A robot's small gearmotor lies flat on a circuit board, and this part must hold it there and keep fingers out of its open gears. Datum: the gearbox's face, on the board; distances run back towards the motor.
- Gearbox 12 wide, 10 high, 9 long, with end plates 0.8 thick; boss 3.9 in diameter in front. Behind it a can, 15 long, equally wide and high.
- The board, 1.6 thick, begins 5 mm behind the face. It has 2.2 mm holes at 13 back, 9.5 to either side, and 2.0 mm holes at (7.6, 15.6) and (-7.6, 10.4), given as sideways, back.
- A hollow wheel, bore 24.2, surrounds the gearbox from 3.5 back. Its boss starts 2 mm in front of the face.
- The wheel's middle is 6 mm in front. Shock there: 60 N upwards.
- 6,000 a year; screws driven from below.

One ABS moulding does both jobs: a hood over the gearbox and the first 8 mm of the can, with sides and roof about 1.5 mm thick. The front wall has only 1.0 mm, and so have the sides where the nuts pass down beside them. It reaches 1.3 mm past the gearbox's face, which still clears the wheel's boss by 0.7 mm.

The bed has 0.15 mm of play, and small ribs that crush by 0.1 mm centre the motor and press it on the board. The front wall and two stops behind the gearbox's front plate hold it endwise.

The shock tilts the motor about the can's inner end, 11 mm behind the screws. That gives 60 x 30/11 = 164 N, or 82 N a screw. Each ear therefore has 2.2 mm of plastic under an M2 lock nut. The nuts are pressed into their seats, so one hand can hold the part while the other drives the screws.

Two 1.9 mm pegs aim it. The open inner end leans 4 degrees, so the mould's halves shut there without a slide.

The part in CadQuery (millimetres):

```python
"""Saddle. Its foot and ears seat on the deck at z = 0; the gearbox's face lies on y = 0, the motor toward +y."""

from math import radians, tan
import cadquery as cq

SIDES = (-1, 1)  # toward -x, toward +x
DRAFT = 1  # degrees, on moulded walls
SEAT_DRAFT = 0.6  # on moulded seats and tall walls
SHUT_OFF = 4  # where the halves of a mould shut on each other along the pull
LEAD_IN = 0.4
CRUSH_RIBS, CRUSH_RIB_D, CRUSH = 3, 0.8, 0.1  # moulded ribs, which what is pressed in flattens by CRUSH
MOTOR_W = 12
MOTOR_H = 10
GEAR_PLATE = 0.8
MOTOR_BOSS_D = 3.9
SADDLE_WALL, SADDLE_L, SADDLE_FRONT, SADDLE_PLAY = 1.5, 17, 1.3, 0.15
SIDE_RIBS_Y, ROOF_RIB_PITCH = (10.5, 15.5), 5  # crush ribs centre the motor and press it on the deck
PEG_D = 1.9
PEG_L = 1.4
PEG_AT = (7.6, 2.6)
EAR_PITCH, EAR_D, EAR_H, EAR_BACK = 19, 7.4, 3.8, 13  # the ears lie EAR_BACK behind the gearbox's face
M2_HOLE = 2.2
M2_NUT_AF = 4
M2_NUT_H = 1.6
NUT_PLAY, NUT_LEAD_IN = 0.1, 0.2  # at each flat, in a moulded trap
NUT_SEAT = EAR_H - M2_NUT_H


def saddle_room():
    """The hollow of the saddle: the motor's bed, less its crush ribs and two stops behind the gearbox's front plate, and the slot for its boss."""
    high, half, axis, slot = MOTOR_H + SADDLE_PLAY, MOTOR_W / 2 + SADDLE_PLAY, MOTOR_H / 2, MOTOR_BOSS_D / 2 + 0.2
    lean = high * tan(radians(SEAT_DRAFT))
    bed = (
        cq.Workplane("XY", origin=(0, (SADDLE_L + 1) / 2 - SADDLE_PLAY, 0))
        .rect(2 * (half + lean), SADDLE_L + 1 + 2 * lean)
        .extrude(high, taper=SEAT_DRAFT)
    )
    stops = (
        cq.Workplane("YX", origin=(0, 0, high))
        .pushPoints([(GEAR_PLATE + SADDLE_PLAY + 0.6, s * half) for s in SIDES])
        .rect(1.2, 1.2)
        .extrude(high, taper=SEAT_DRAFT)
    )
    side_rib = cq.Solid.makeCone(
        CRUSH_RIB_D / 2 - lean, CRUSH_RIB_D / 2 + lean, 2 * high, pnt=cq.Vector(0, 0, axis - high)
    )
    side_ribs = (
        cq.Workplane("XY")
        .pushPoints([(s * ((MOTOR_W + CRUSH_RIB_D) / 2 - CRUSH), y) for s in SIDES for y in SIDE_RIBS_Y])
        .eachpoint(lambda loc: side_rib.moved(loc))
    )
    roof_ribs = (
        cq.Workplane("XZ", origin=(0, -1, 0))
        .pushPoints([(s * ROOF_RIB_PITCH / 2, MOTOR_H + CRUSH_RIB_D / 2 - CRUSH) for s in SIDES])
        .circle(CRUSH_RIB_D / 2)
        .extrude(-SADDLE_L - 2)
    )
    lead_in = (
        cq.Workplane("XY", origin=(0, (SADDLE_L + 2) / 2 - SADDLE_PLAY - LEAD_IN, 0))
        .rect(2 * (half + LEAD_IN), SADDLE_L + 2)
        .extrude(2.5 * LEAD_IN, taper=45)
    )
    boss_slot = (
        cq.Workplane("XZ", origin=(0, 0.5, 0))
        .polyline([(-slot - 5 * lean, 0), (slot + 5 * lean, 0), (slot, axis), (-slot, axis)])
        .close()
        .extrude(SADDLE_FRONT + 1.5)
        .union(cq.Workplane("XZ", origin=(0, 0.5, axis)).circle(slot).extrude(SADDLE_FRONT + 1.5))
    )
    return bed.cut(stops).cut(side_ribs).cut(roof_ribs).union(lead_in).union(boss_slot)


def facing_down(z):
    """A workplane at height z that faces the deck, with its x axis along x."""
    return cq.Workplane(cq.Plane((0, 0, z), (1, 0, 0), (0, 0, -1)))


def nut_trap():
    """An ear's hole and the trap for its nut, open to the top, about the z axis."""
    flats = M2_NUT_AF + 2 * NUT_PLAY
    mouth = flats + 2 * NUT_LEAD_IN
    ribs = (
        cq.Workplane("XY", origin=(0, 0, NUT_SEAT))
        .polarArray((M2_NUT_AF + CRUSH_RIB_D) / 2 - CRUSH, 0, 360, CRUSH_RIBS)
        .circle(CRUSH_RIB_D / 2)
        .extrude(M2_NUT_H)
    )
    lead_in = facing_down(EAR_H).polygon(6, mouth, circumscribed=True).extrude(2.5 * NUT_LEAD_IN, taper=45)
    way_in = (
        facing_down(EAR_H + high)
        .polygon(6, mouth + 2 * high * tan(radians(SEAT_DRAFT)), circumscribed=True)
        .extrude(high, taper=SEAT_DRAFT)
    )
    return (
        facing_down(EAR_H)
        .polygon(6, flats, circumscribed=True)
        .extrude(M2_NUT_H)
        .cut(ribs)
        .union(lead_in)
        .union(way_in)
        .union(cq.Workplane("XY").circle(M2_HOLE / 2).extrude(NUT_SEAT))
    )


high, ears = MOTOR_H + SADDLE_PLAY + SADDLE_WALL, [(s * EAR_PITCH / 2, EAR_BACK) for s in SIDES]

# the open inner end leans
saddle_end = cq.Plane((0, SADDLE_L, 0), (1, 0, 0), (0, 1, tan(radians(SHUT_OFF))))
saddle = (
    cq.Workplane("XY", origin=(0, (SADDLE_L + 1 - SADDLE_FRONT) / 2, 0))
    .rect(MOTOR_W + 2 * (SADDLE_PLAY + SADDLE_WALL + 0.1), SADDLE_L + 1 + SADDLE_FRONT)
    .extrude(high, taper=SEAT_DRAFT)
    .cut(cq.Workplane(saddle_end).rect(2 * MOTOR_W, 4 * high).extrude(10))
)
saddle = saddle.edges().filter(lambda e: e.BoundingBox().zlen > high / 2).fillet(0.8)
saddle = saddle.faces(">Z").edges().fillet(0.5)

saddle = saddle.union(
    cq.Workplane("XY", origin=(0, EAR_BACK, 0)).slot2D(EAR_PITCH + EAR_D, EAR_D).extrude(EAR_H, taper=DRAFT)
)
saddle = saddle.union(
    cq.Workplane("XY")
    .pushPoints([(s * PEG_AT[0], EAR_BACK + s * PEG_AT[1]) for s in SIDES])
    .circle(PEG_D / 2)
    .extrude(-PEG_L)
)
saddle = saddle.faces("<Z").edges().chamfer(LEAD_IN)
saddle = saddle.cut(saddle_room())

# the nuts are pressed in between crush ribs, and stay there
trap = nut_trap()
for x, y in ears:
    saddle = saddle.cut(trap.translate((x, y, 0)))

result = saddle
```
